- Top of a camera crane's tripod: it joins three legs and a centre column to the swing bearing. Datum: centre of its top face.
- Swing spindle: flange 80 mm across and 10 thick, flush with the top face, held by six M6x20 countersunk screws on a 60 mm circle.
- Swing brake: a pad bears on a 96 mm cylinder, up to 32 mm above the face, with 50 N m of drag. The turning hub leaves a ring of room between radii 36 and 49 mm, up to 33 mm high.
- Legs: three at 120 degrees, hinged on M8 bolts 62 mm out and 66 mm down. Their tongues are 20 mm thick with a 14 mm tip radius, and swing out to 32 degrees.
- Column: 32 mm tube from below, ending 44 mm under the face.
- Loads: 290 N m of overturning at the spindle, 1.0 kN at a hinge.
- Outdoors; 60 a year.

The spindle, brake drum, hinges and column all meet here, so I make them one piece of 6061. It is turned first, with the spindle's recess and the drum cut from the same side so that they run true to each other. The anodised drum is 7 mm thick, which leaves 5 mm to the hub inside it.

Overturning loads the worst spindle screw with 2 × 290/(6 × 0.03) = 3.2 kN, so the threads are 12 mm deep, in a floor that keeps 18 mm of metal above the leg slots.

Below a 28 mm top plate the mill leaves only three lugs, 50 mm wide. Slots of 20.2 mm guide the tongues and leave cheeks of 14.9 mm. One cheek is threaded, so the hinge bolt needs no nut. The lugs run together round the column's 40 mm deep socket, where an M8 set screw between two lugs holds the tube.

The part in CadQuery (millimetres):

```python
"""Crown."""

import math
import cadquery as cq

PITCH = {2.5: 0.45, 3: 0.5, 4: 0.7, 5: 0.8, 6: 1, 8: 1.25, 10: 1.5}
BOND = 0.1
HINGE_R, HINGE_Z = 62, 968
CROWN_D, CROWN_TOP, CROWN_PLATE, CROWN_HEIGHT, LUG_WIDTH = 160, 1034, 28, 84, 50
TONGUE = 20
COLUMN_D = 32
COLUMN_SOCKET = 40
SPINDLE_FLANGE_D, SPINDLE_FLANGE_T = 80, 10
SWING_DRUM_R, SWING_DRUM_WALL, SWING_DRUM_H = 48, 7, 32  # the crown's rim inside the hub: with 4 N m on its knob the brake pad holds 50 N m on it


def polar(r, angle):
    return r * math.cos(math.radians(angle)), r * math.sin(math.radians(angle))


def tap(body, places, m, depth):
    """A blind thread, with its core hole two pitches deeper."""
    thread = places.circle(m / 2).extrude(-depth)
    core = places.circle(round(m - PITCH[m], 1) / 2).extrude(-(depth + 2 * PITCH[m]))
    return body.cut(thread).cut(core)


THIRDS = (0, 120, 240)
SPINDLE_SCREWS = cq.Workplane("XY", origin=(0, 0, -SPINDLE_FLANGE_T)).polarArray(30, 30, 360, 6)
SOCKET_R = (COLUMN_D + BOND) / 2
CROWN_SECTION = [(0, -SPINDLE_FLANGE_T), (SPINDLE_FLANGE_D / 2, -SPINDLE_FLANGE_T), (SPINDLE_FLANGE_D / 2, -0.5), (SWING_DRUM_R - SWING_DRUM_WALL, 0.5),
                 (SWING_DRUM_R - SWING_DRUM_WALL, SWING_DRUM_H), (SWING_DRUM_R - 0.5, SWING_DRUM_H), (SWING_DRUM_R, SWING_DRUM_H - 0.5), (SWING_DRUM_R, 0), (CROWN_D / 2 - 1, 0), (CROWN_D / 2, -1), (CROWN_D / 2, -CROWN_HEIGHT),
                 (SOCKET_R + 0.5, -CROWN_HEIGHT), (SOCKET_R, 0.5 - CROWN_HEIGHT), (SOCKET_R, COLUMN_SOCKET - CROWN_HEIGHT), (0, COLUMN_SOCKET - CROWN_HEIGHT)]

crown = cq.Workplane("XZ").polyline(CROWN_SECTION).close().revolve(360, (0, 0, 0), (0, 1, 0))

# the three lugs, with the corners between them left round by the cutter
base = cq.Workplane("XY", origin=(0, 0, -CROWN_HEIGHT))
lug_height = CROWN_HEIGHT - CROWN_PLATE
lug = base.center(CROWN_D / 2, 0).rect(CROWN_D, LUG_WIDTH).extrude(lug_height)
lugs = lug
for a in THIRDS[1:]:
    lugs = lugs.union(lug.rotate((0, 0, 0), (0, 0, 1), a))
lugs = lugs.edges("|Z").filter(lambda e: math.hypot(e.Center().x, e.Center().y) < CROWN_D / 4).fillet(8)
crown = crown.cut(base.circle(CROWN_D / 2 + 5).extrude(lug_height).cut(lugs))

# slots for the tongues of the legs
crown = crown.cut(base.polarArray(HINGE_R + 4, 0, 360, 3).slot2D(40 + TONGUE + 0.2, TONGUE + 0.2).extrude(lug_height))

crown = tap(crown, SPINDLE_SCREWS, 6, 12)

# leg bolts: clearance in one cheek, a close fit in the other
hinge = cq.Workplane("XZ", origin=(HINGE_R, 0, HINGE_Z - CROWN_TOP))
clearance = hinge.circle(8.2 / 2).extrude(-LUG_WIDTH / 2)
close_fit = hinge.circle(8 / 2).extrude(LUG_WIDTH / 2)
for a in THIRDS:
    crown = crown.cut(clearance.rotate((0, 0, 0), (0, 0, 1), a))
    crown = crown.cut(close_fit.rotate((0, 0, 0), (0, 0, 1), a))

# column screw
column_screw = cq.Plane(origin=(*polar(30 + 3, 60), COLUMN_SOCKET / 2 - CROWN_HEIGHT), xDir=(0, 0, 1), normal=(*polar(1, 60), 0))
crown = crown.cut(cq.Workplane(column_screw).circle(8 / 2).extrude(-19))

result = crown
```
